A steel band's eye hangs on this pin in the lever of an oil filter wrench. Measure from the middle of the pin's length. The eye is 19 mm wide and centred. The lever's two cheeks are hardened steel, 2.5 mm thick, with inner faces 10 mm either side of the middle. Eye and holes will be made to suit your diameters.

The band pulls square to the pin with up to 2.26 kN, spread over the eye's width. The eye turns through about 100° in use and must never be pinched, and the cheeks must not be drawn together. The pin goes in from one side after the lever and band are in place, and must not come out. It lives in oil and a damp garage. We use 100,000 a year, and the tool is a cheap one.

Bending decides the diameter. Each cheek carries 1130 N at 11.25 mm from the middle, and half the eye's load acts at 4.75 mm, so the moment is 1130 × 6.5 = 7.3 N m. A 7 mm shank sees 218 MPa. A 6 mm one would see 346, too close to the 400 MPa or so at which cold-headed C10C yields.

The pin is a headed rivet, zinc plated, with a 9.5 mm head. Its far end steps down to a 4.7 mm tenon, 2.5 mm long, which passes through the far cheek. The tail is rolled over there and clamps that cheek against the shoulder. The force of rolling stops at the shoulder, so it neither draws the cheeks together nor pinches the eye. The tail is hollow, and the steel is left unhardened so that it rolls without splitting.

The part in CadQuery (millimetres):

```python
"""Draw pin."""

import cadquery as cq

SHEET = 2.5  # thickness of the lever's cheeks
CHEEK_GAP = 20
PIN_HEAD_D, HEAD_H, HEAD_RIM, EDGE_R = 9.5, 1.8, 0.8, 0.3
DRAW_D = 7  # stout, as the eye bends it between the cheeks
TENON_D = 4.7  # the pin is clinched against a shoulder, so that the eye stays free
HOLLOW_DEPTH, BORE_RATIO, ROLL_RATIO = 0.6, 0.75, 1.45
CHEEK_Z = CHEEK_GAP / 2 + SHEET
DRAW_PIN = 2 * CHEEK_Z, PIN_HEAD_D, DRAW_D, TENON_D


def rivet(length, head_d, shank_d, tail_d):
    """A semi-tubular rivet with its tail rolled over, about the middle of its length, head up."""
    top, bore = length / 2, BORE_RATIO * tail_d / 2
    roll = (ROLL_RATIO * tail_d / 2 - bore) / 2
    shoulder = [(shank_d / 2, SHEET - top), (tail_d / 2, SHEET - top)] if tail_d < shank_d else []
    rise = HEAD_H - HEAD_RIM
    dome_r = ((head_d / 2) ** 2 + rise**2) / (2 * rise)
    mid = bore + roll
    under_r = mid - tail_d / 2
    return (
        cq.Workplane("XZ")
        .moveTo(0, top + HEAD_H)
        .radiusArc((head_d / 2, top + HEAD_RIM), dome_r)
        .polyline(
            [(head_d / 2, top), (shank_d / 2, top), *shoulder, (tail_d / 2, -top)],
            includeCurrent=True,
        )
        .threePointArc((mid, -top - under_r), (mid + under_r, -top))
        .lineTo(mid + roll, -top)
        .threePointArc((mid, -top - roll), (bore, -top))
        .lineTo(0, HOLLOW_DEPTH - top)
        .close()
        .revolve(360, (0, 0, 0), (0, 1, 0))
        .edges("%CIRCLE")
        .filter(lambda e: e.IsClosed() and e.Center().z > 0)
        .fillet(EDGE_R)
    )


result = rivet(*DRAW_PIN)
```
